The camera head of a pipe crawler is a round can held in a two-part clamp. This is the lower part, and four lifting arms carry it. All positions are from the can's axis, x aft, z up:
- Can: 62 mm diameter, plain from x −33 to 24, with a 3 mm wall that mustn't be dented.
- Upper clamp part: threaded for M5 at x 0, y ±36. Its joint face is at z 0.5.
- Arm pivots: M5 shoulder screws in the flanks at y ±41, at (x, z) = (−13, −22) and (14, −10), each with a 10 × 1 washer let in flush.
- Rest: with the arms down, the part lands on a rubber buffer 13 mm across, its top at x −10, z −37.
- The arms can press the head against the pipe with 130 N.
- Always wet; 60 a year.

The pivots keep the camera level, so their places relative to the can's bore matter most. I mill the part from a block of 6061 and anodise it.

It is 44 mm long, so it holds the thin can over a good length and doesn't pinch it. The bore is the can's own 62 mm. The joint face stops 0.5 mm below the axis, which with the upper part leaves a 1 mm gap, and the screws can close the clamp.

Below the can a round belly of 37 mm radius leaves 6 mm of metal and meets the buffer. The flanks are square and 82 mm apart. They give the pivot screws metal beside the can and room for the clamp screws to pass up through at y ±36. At the two upper pivots that metal is too thin for a blind thread: its tap drill would end at y ±28.9, up to 1 mm inside the bore, and leave a sharp lip under 0.4 mm thick against the can. So I tap these two right through, and break their edges in the bore by 0.3 mm with a countersink, or they would mark the can's wall. The screws themselves stop 1.4 mm short of the can.

CAD program (build123d, mm):

```python
"""Cradle."""

import math
from build123d import *

PITCH = {1.6: 0.35, 2: 0.4, 3: 0.5, 4: 0.7, 5: 0.8, 6: 1}  # ISO 261 coarse threads
CLEAR = {1.6: 1.8, 2: 2.4, 3: 3.4, 4: 4.5, 5: 5.5, 6: 6.6}  # ISO 273 clearance holes
SIDES = (-1, 1)
LOWER_PIVOT, UPPER_PIVOT = Vector(40, 0, 58.5), Vector(67, 0, 70.5)
PIVOT_THREAD_L = 9.5
PIVOT_THROUGH, EDGE_BREAK = 13, 0.3  # the upper pivots' threads run right through into the can's bore, where their edges are broken
PIVOT_WASHER_D, PIVOT_WASHER_T = 10, 1  # let in under each pivot screw's shoulder
BLOCK_Y = 41
CRADLE_LOWER_PIN = Vector(-13, 0, -22)
CRADLE_UPPER_PIN = CRADLE_LOWER_PIN + UPPER_PIVOT - LOWER_PIVOT
CRADLE_L, CRADLE_UNDER, CLAMP_R, CLAMP_GAP, CLAMP_SCREW_Y = 44, 31, 37, 1, 36
CAN_D = 62
BELOW = (Align.CENTER, Align.CENTER, Align.MAX)
UP = (0, 0, 1)


def run(rise, taper):
    """The length of a taper that rises so far."""
    return rise / math.tan(math.radians(taper))


def bore(points, out, d, depth, lead=0, taper=45):
    """Holes that open toward out."""
    with Locations(*[Plane(tuple(p), z_dir=tuple(out)) for p in points]):
        Cylinder(d / 2, depth, align=BELOW, mode=Mode.SUBTRACT)
        if lead:
            Cone(d / 2, d / 2 + lead, run(lead, taper), align=BELOW, mode=Mode.SUBTRACT)


def tap(points, out, m, screwed):
    """Threads for screws that enter so far, with room for the tap."""
    depth = screwed + 1.6 * PITCH[m]
    bore(points, out, m, depth)
    bore(points, out, m - PITCH[m], depth + 1.6 * PITCH[m])


def pivot_seats(points, out, thread_l=PIVOT_THREAD_L):
    bore(points, out, PIVOT_WASHER_D + 0.2, PIVOT_WASHER_T)
    tap([Vector(p) - Vector(out) * PIVOT_WASHER_T for p in points], out, 5, thread_l - PIVOT_WASHER_T)


def break_edge(pin, s, d):
    """Breaks a through hole's edge in the can's bore, with a 90 degree countersink along the bore's radius."""
    r = CAN_D / 2
    out = Vector(0, s * math.sqrt(r ** 2 - pin.Z ** 2), pin.Z).normalized()
    reach = d / 2 + EDGE_BREAK + 1  # the cone starts 1 mm inside the bore
    with Locations(Plane(tuple(Vector(pin.X, 0, 0) + out * (r - 1)), z_dir=tuple(out * -1))):
        Cone(0, reach, reach, align=BELOW, mode=Mode.SUBTRACT)


with BuildPart() as cradle:
    with BuildSketch(Plane.YZ) as end:
        Rectangle(2 * BLOCK_Y, 2 * CRADLE_UNDER)
        Circle(CLAMP_R)
        fillet([v for v in end.vertices() if abs(v.X) < CLAMP_R], 8)
        Circle(CAN_D / 2, mode=Mode.SUBTRACT)
        split(bisect_by=Plane.XZ.offset(CLAMP_GAP / 2), keep=Keep.TOP)
    extrude(amount=CRADLE_L / 2, both=True)
    bore([(0, s * CLAMP_SCREW_Y, 0) for s in SIDES], UP, CLEAR[5], CLAMP_R)
    for s in SIDES:
        pivot_seats([CRADLE_LOWER_PIN + (0, s * BLOCK_Y, 0)], (0, s, 0))
        pivot_seats([CRADLE_UPPER_PIN + (0, s * BLOCK_Y, 0)], (0, s, 0), PIVOT_THROUGH)
        break_edge(CRADLE_UPPER_PIN, s, 5)

result = cradle.part
```
